- Closes the underside of a pocket compass, holds its dial capsule up, and gives a folding lens arm its friction.
- Datum: dial axis; z = 0 is the table. The case's underside is at z = 2, radius 23.4, with four M2 tapped holes at radius 26.3, on the diagonals.
- Capsule foot: a flat ring, radius 20 to 22.1, facing down at z = 7.1.
- Arm: a Ø5 barrel across the compass, axis at y = 32.3, z = 9.4, with 0.15 of upward play. Its weight gives 0.4 N·mm; hold at least twice that. The case is open below it for x = ±5.4, y = 24.4 to 33.9. When the arm is open or folded, a flat on the barrel, 1.95 from its axis, faces down.
- A click spring of two 0.9 wires, 2.67 apart, stands on this part at y = −22.8 and pushes outwards (−y) with about 2 N. Its tails run back to y = 21, touching the capsule foot from below. The case's wall is slotted in front for x = ±1.8, up to z = 8.6. Over the spring's heels a lug 3.2 wide hangs from the capsule foot to z = 3.4, at y = −21.4 to −20.
- −30 to +50 °C, wet. 200,000 a year.

One moulding can do all three jobs if the plastic is springy and keeps its spring, so I choose acetal. The plate is 2 mm thick, with countersunk holes for M2 screws that end flush with the table side.

A ring 1.2 mm thick at its root rises to z = 7.1 and bears on the capsule's foot. It has a 3.6 mm gap in front, which guides the two spring wires with 0.05 of play, and a shallower one behind for the tails. A sloping stop, 2.5 mm high, takes the spring's outward push.

For the arm, a post 1.5 mm thick stands up through the opening and carries a leaf 9.6 mm wide and 1.5 thick. Its top is at z = 7.45 and the barrel's round underside at 6.9, an overlap of 0.55. Play takes 0.15, so the leaf bends 0.4 mm. I estimate 4.5 N, or about 4 N·mm of friction, to be tested. The space under the leaf is open, so the mould needs no slide.

CAD program (OpenSCAD, mm):

```openscad
// Bottom plate.

$fn = 96;

DRAFT = 2;
BLEND = 0.5;
REAR_Z = 9.4;
BARREL_R = 23.6;
SEAT_Z = 8.6;
KEY_PLAY = 0.05;
BOSS_R = 26.3;
BOSS_TIE = 4;
TAB_W = 10;
TAB_Y0 = 24.8;
TAB_Y1 = 33.5;
TAB_T = 1.5;
TAB_TRAVEL = 0.55;
PLATE_T = 2;
PLATE_EAR_D = 7;
RING_R = 21;
RING_T = 1.2;
RING_BLEND = 0.4;
GUIDE_Y = -24.8;
HEEL_STOP_Z = 4.5;
TEETH = 120;
TOOTH_CIRCLE = 24.9;
TOOTH_R = 0.42;
FOOT_T = 1.5;
CUP_Z0 = SEAT_Z - FOOT_T;
CLICK_D = 0.9;
HEEL_Y = -22.8;
HEEL_Z = 2.3;
KNEE_Z = 14;
HALF_PITCH = PI * TOOTH_CIRCLE / TEETH;
CLICK_R = sqrt(pow(TOOTH_CIRCLE, 2) - pow(HALF_PITCH, 2))
    + sqrt(pow(CLICK_D / 2 + TOOTH_R, 2) - pow(HALF_PITCH, 2));
CLICK_X = CLICK_R * sin(360 / TEETH);
CLICK_Y = -CLICK_R * cos(360 / TEETH);
GUIDE_GAP = 2 * CLICK_X + CLICK_D + KEY_PLAY;
CLICK_LEAN = atan((HEEL_Y - CLICK_Y) / (KNEE_Z - HEEL_Z));
ARM_BARREL_R = 2.5;
BARREL_FLAT = ARM_BARREL_R - TAB_TRAVEL;  // open and folded, a flat lies on the tab and rests it
TAB_Z = REAR_Z - BARREL_FLAT;

CSK_R = 4.6 / 2;
ROUND_FN = 360;  // facets of the large radii
eps = 0.01;

// A centred block that narrows upwards by the taper on all four sides
module drafted_block(size, h, taper = DRAFT) {
    linear_extrude(h, scale = [for (s = size) 1 - 2 * h * tan(taper) / s])
        square(size, center = true);
}

// The same block, hung from the top of the plate
module plate_block(y, size) {
    translate([0, y, PLATE_T])
        mirror([0, 0, 1])
            drafted_block(size, PLATE_T);
}

// The room under the tab's leaf.
module under_tab() {
    y = TAB_Y0 + TAB_T;
    z = TAB_Z - TAB_T;
    rotate([90, 0, 90])
        linear_extrude(2 * TAB_W, center = true)
            offset(r = BLEND) offset(delta = -BLEND)
                polygon([
                    [y - tan(DRAFT), -1],
                    [y + TAB_Y1, -1],
                    [y + TAB_Y1, z],
                    [y + z * tan(DRAFT), z],
                ]);
}

module plate() {
    narrowing = PLATE_T * tan(DRAFT);
    difference() {
        union() {
            cylinder(h = PLATE_T, r1 = BARREL_R - 0.2 - narrowing, r2 = BARREL_R - 0.2, $fn = ROUND_FN);
            for (a = [45:90:315])
                rotate(a)
                    hull()
                        for (x = [BOSS_R - BOSS_TIE, BOSS_R])
                            translate([x, 0, 0])
                                cylinder(h = PLATE_T, r1 = PLATE_EAR_D / 2 - narrowing, r2 = PLATE_EAR_D / 2);
            plate_block(TAB_Y1 / 2, [TAB_W, TAB_Y1]);
            plate_block(GUIDE_Y / 2, [GUIDE_GAP, -GUIDE_Y]);
            translate([0, (TAB_Y0 + TAB_Y1) / 2, PLATE_T])
                drafted_block([TAB_W, TAB_Y1 - TAB_Y0], TAB_Z - PLATE_T);
        }
        under_tab();
    }
}

// A ring holds the capsule against its shoulder; a gap in front guides the click spring, and one behind takes its tails
module ring() {
    lean = atan(0.1 / (CUP_Z0 - PLATE_T));
    foot = RING_BLEND * tan((90 - lean) / 2);
    outer = RING_R + foot;
    inner = RING_R - RING_T - foot;
    steps = 24;
    sweep = (90 - lean) / steps;
    difference() {
        rotate_extrude($fn = ROUND_FN)
            polygon([
                [outer, PLATE_T - eps],
                for (i = [0:steps])
                    [outer, PLATE_T + RING_BLEND]
                        + RING_BLEND * [cos(270 - i * sweep), sin(270 - i * sweep)],
                [RING_R - 0.1, CUP_Z0],
                [RING_R - RING_T + 0.1, CUP_Z0],
                for (i = [steps:-1:0])
                    [inner, PLATE_T + RING_BLEND]
                        + RING_BLEND * [cos(270 + i * sweep), sin(270 + i * sweep)],
                [inner, PLATE_T - eps],
            ]);
        for (p = [[-RING_R, PLATE_T], [RING_R, CUP_Z0 - 2 * CLICK_D]])
            translate([0, p[0], p[1]])
                drafted_block([GUIDE_GAP, 4 * RING_T], CUP_Z0 - p[1] + eps, -DRAFT / 2);
    }
}

// stop for the spring's heels
module heel_stop() {
    face = [
        for (z = [PLATE_T, HEEL_STOP_Z])
            [HEEL_Y - (z - HEEL_Z) * tan(CLICK_LEAN) - CLICK_D / 2 / cos(CLICK_LEAN), z]
    ];
    rotate([90, 0, 90])
        linear_extrude(GUIDE_GAP, center = true)
            polygon([face[0], face[1], [GUIDE_Y + 0.1, HEEL_STOP_Z], [GUIDE_Y, PLATE_T]]);
}

difference() {
    union() {
        plate();
        ring();
        heel_stop();
    }
    // countersinks for ISO 10642 M2
    for (a = [45:90:315])
        rotate(a)
            translate([BOSS_R, 0, -eps]) {
                cylinder(h = PLATE_T + 2 * eps, d = 2.2);
                cylinder(h = CSK_R + eps, r1 = CSK_R + eps, r2 = 0);
            }
}
```
